Each of a robot's two tables carries a work fixture, and this part is its base. Positions count from its centre, x outward from the robot. It stands on two 32 mm risers, each with a 5 mm dowel at x = 10 and M5 screws at x = -9.5 and 29.5 that run on into an 8 mm table. On one table the risers lie at y = -49 and 29, on the other at -29 and 49, and the same part must fit both. On top sit a nest (M4 at x ±32, y ±72; 4 mm dowels at -34, -20 and 24, 0) and a clamp bracket (M4 at x = 46, y ±14). The clamp pushes with 78 N and the bit with 77 N. The feeder's tray begins 68 mm inward. We build 400 a year.

One drawing for both tables saves a left and a right version, so the plate is drilled for both riser positions: eight screw holes and two pairs of dowel holes. In each pair one hole is round and the other a slot toward it.

It is milled from 6061, 108 x 176 x 8 mm, and anodised. The forces are small; the thickness is set by the threads for nest and bracket and by the sunk screw heads. The M5 heads go 6 mm deep and leave 2 mm under them. An M5x40 screw then passes 2 + 32 mm and still has 6 mm of thread in the table.

The nest's dowel holes are reamed for a press fit, so the dowels stay in the plate when a nest is changed. Eight M3 holes along the long edges are spare.

The model, in CadQuery:

```python
"""Fixture plate. Drilled for the risers both ways round, so that it serves either table."""

import cadquery as cq

TABLE_X = 148
TABLE_L = 176
GRID = 39
FIXTURE_X, FIXTURE_Y = 138, 10
RISER_SINK = 6
RISER_BOLT_XS = (TABLE_X - FIXTURE_X - GRID / 2, TABLE_X - FIXTURE_X + GRID / 2)
RISER_DOWEL_X, NEST_DOWELS = TABLE_X - FIXTURE_X, [(-34, -20), (24, 0)]
FIXTURE_W, FIXTURE_T = 108, 8
NEST_SCREW_X = 32
NEST_SCREW_Y = 72
BRACKET_BOLTS = [(46, -14), (46, 14)]
CLEAR = {3: 3.4, 4: 4.5, 5: 5.5, 6: 6.6}
COUNTERBORE = {3: 6.5, 4: 8, 5: 9.5, 6: 11}
LEAD_IN = 0.4
TIGHT = 0.02
DOWEL_PLAY, DOWEL_SLIP = 1, 0.02      # of two dowels, the second stands in a slot: its play along and across
SIDES = (-1, 1)


def dowel_pair(body, points, d):
    """A reamed hole places the piece on its first dowel, and a slot squares it on the second."""
    first, second = points
    underside = cq.Workplane("XY", origin=(0, 0, -FIXTURE_T))
    slot_d = d + DOWEL_SLIP
    mouth_d = slot_d + 2 * LEAD_IN
    return (
        body
        .cut(underside.center(*first).circle(d / 2).extrude(FIXTURE_T))
        .cut(underside.center(*first).circle(d / 2 + LEAD_IN).extrude(LEAD_IN, taper=45))
        .cut(underside.center(*second).slot2D(DOWEL_PLAY + slot_d, slot_d, 90).extrude(FIXTURE_T))
        .cut(underside.center(*second).slot2D(DOWEL_PLAY + mouth_d, mouth_d, 90).extrude(LEAD_IN, taper=45))
    )


plate = (
    cq.Workplane("XY")
    .rect(FIXTURE_W, TABLE_L)
    .extrude(-FIXTURE_T)
    .edges("|Z")
    .fillet(8)
    .pushPoints([(x, s * (GRID + k * FIXTURE_Y)) for x in RISER_BOLT_XS for s in SIDES for k in SIDES])
    .cboreHole(CLEAR[5], COUNTERBORE[5], RISER_SINK)
    .pushPoints(NEST_DOWELS)
    .cskHole(4 - TIGHT, 4 - TIGHT + 2 * LEAD_IN, 90)
    .pushPoints(BRACKET_BOLTS + [(s * NEST_SCREW_X, k * NEST_SCREW_Y) for s in SIDES for k in SIDES])
    .hole(4)
    .pushPoints([(s * (FIXTURE_W / 2 - 4.5), -s * (52 + 8 * k)) for s in SIDES for k in range(4)])
    .hole(3)
)
for k in SIDES:
    plate = dowel_pair(plate, [(RISER_DOWEL_X, s * GRID + k * FIXTURE_Y) for s in SIDES], 5)

result = plate
```
